Lowest piece of a diffusion pump's jet stack: it stands in the boiler, encloses the vapour and carries the nozzles. Heights are above the boiler plate, angles from the foreline.
- Plate: heaters reach 234 mm from the axis. Pins of 6 mm stand 11 mm high at radius 253, at 90, 180 and 270°.
- Silicone oil, hot: about 17 mm deep inside, 51 outside. 20 g/s must return inward, without letting vapour out.
- Ejector: 75.8 mm outside, axis at 130 mm, pointing to 0°.
- Splash disk: 449.6 mm across, top at 70 mm.
- Nozzle hood: flat underside at 373 mm, on eight 8 mm spacers with 7.1 mm shanks, radius 209, first at 22.5°. Its skirt starts at radius 223 and widens at 30° to the axis. Throat: 2.5 mm.
- Lowered in blind, past a pipe end 258 mm from the axis.
- Load about 300 N, vapour 270 °C, vacuum. 60 a year.

Vapour raised outside the base is lost to the jets, so the foot must surround the heaters. It is 252 mm in inside radius against their 234, and its outside passes the pipe end with 4 mm to spare. Above the foot the wall draws in to 225 mm, to fit the splash disk.

The shape only widens downward, so it spins over a mandrel, in two stages, from 2 mm aluminium 5052. The top corner's 8 mm outside radius leaves the 2.5 mm throat under the hood.

Nine notches, 24 × 8 mm, let oil back in. At 17 mm of oil they stay covered, which keeps the vapour inside.

Three slots, 7 mm wide, take the pins and flare to 19 mm at the rim, so the foot finds them unseen. They are 12 mm deep, so the foot rests on the plate and not on the pins. With no slot at 0°, the foot seats only when the ejector points there. Hot aluminium outgrows the steel by about 252 × 11.6×10⁻⁶ × 250 = 0.7 mm, and the slots slide outward over the pins.

CAD program (OpenSCAD, mm):

```openscad
// Jet base, drawn upside down: z = 0 is the underside of its lip, 365 mm above the boiler plate,
// and z grows downward to the foot's rim on the plate.
// FLOOR_Z, FORE_Z and BASE_Z are measured down from the pump's inlet.

$fn = 96;

PIN_AS = [90, 180, 270];
FLOOR_Z = 1120;
FORE_Z = 990;
SPUN_T = 2;
SPUN_R = 6;
LIP_W = 26;
SPACER_IN = 16;
SPACERS = 8;
BASE_R = 225;  // inside radius of the wall under the nozzle hood
BASE_Z = 755;  // depth of its lip below the inlet
BASE_FOOT_R = 252;
FLARE_HS = [56, 25];
PIN_R = BASE_FOOT_R + SPUN_T / 2;
PIN_D = 6;
PIN_L = 20;
PIN_DEEP = 9;  // in the plate; the 11 mm that stand out are more than the 7.5 mm that the spring on top of the stack can give
NOTCH_AS = [0:40:320];  // the oil returns through these
NOTCH_W = 24;
NOTCH_H = 8;
PIN_SLOT_W = PIN_D + 1;
PIN_SLOT_H = PIN_L - PIN_DEEP + 1;
PIN_SLOT_R = 1.5;
PIN_LEAD = 6;  // flared, so that the stack finds its pins unseen
EJECTOR_D = 76;
SPUN_FN = 240;
BEND_STEPS = 8;
eps = 1;

// Faces outward, within a piece.
module radial(angle, r = 0, s = 0, z = 0) {
    rotate([0, 0, angle])
        translate([r, s, z])
            rotate([90, 0, 90])
                children();
}

function heading(points, i) =
    let (d = points[i + 1] - points[i]) atan2(d.y, d.x);

// The unit vector to the right of a heading.
function side(a) = [sin(a), -cos(a)];

// The line through the points with its bends rounded, moved d to the right.
function bent(points, d) =
    let (last = len(points) - 1)
    [
        points[0] + d * side(heading(points, 0)),
        for (i = [1:last - 1])
            let (
                a = heading(points, i - 1),
                b = heading(points, i),
                r = b > a ? SPUN_R : -SPUN_R,
                c = points[i] - r * (side(a) + side(b)) / (1 + side(a) * side(b))
            )
            for (k = [0:BEND_STEPS])
                c + (r + d) * side(a + (b - a) * k / BEND_STEPS),
        points[last] + d * side(heading(points, last - 1))
    ];

// Bent or spun sheet: it lies to the right of the line through the points.
module section(points, t) {
    near = bent(points, 0);
    far = bent(points, t);
    polygon(concat(far, [for (i = [len(near) - 1:-1:0]) near[i]]));
}

module spun(mandrel) {
    rotate_extrude($fn = SPUN_FN)
        section(mandrel, SPUN_T);
}

BASE_H = FLOOR_Z - BASE_Z;
BASE = [
    [BASE_R - LIP_W, 0],
    [BASE_R, 0],
    [BASE_R, BASE_H - FLARE_HS[0]],
    [BASE_FOOT_R, BASE_H - FLARE_HS[1]],
    [BASE_FOOT_R, BASE_H]
];
PIN_FLANK = [
    [PIN_SLOT_W / 2, BASE_H - PIN_SLOT_H],
    [PIN_SLOT_W / 2, BASE_H - PIN_LEAD],
    [PIN_SLOT_W / 2 + 2 * PIN_LEAD, BASE_H + PIN_LEAD]
];
PIN_SLOT = concat(PIN_FLANK, [for (i = [2:-1:0]) [-PIN_FLANK[i].x, PIN_FLANK[i].y]]);
SPACER_D = 7.1;

module spacers() {
    for (n = [0:SPACERS - 1])
        rotate([0, 0, 360 * (n + 0.5) / SPACERS])
            translate([BASE_R - SPACER_IN, 0, 0])
                children();
}

difference() {
    spun(BASE);

    spacers()
        translate([0, 0, -SPUN_T - eps])
            cylinder(d = SPACER_D, h = SPUN_T + 2 * eps);

    radial(0, BASE_R, 0, FORE_Z - BASE_Z)
        cylinder(d = EJECTOR_D, h = 10, center = true);

    for (a = NOTCH_AS)
        radial(a, PIN_R, 0, BASE_H)
            cube([NOTCH_W, 2 * NOTCH_H, 10], center = true);

    for (a = PIN_AS)
        radial(a, PIN_R)
            linear_extrude(height = 10, center = true)
                offset(r = PIN_SLOT_R)
                    offset(delta = -PIN_SLOT_R)
                        polygon(PIN_SLOT);
}
```
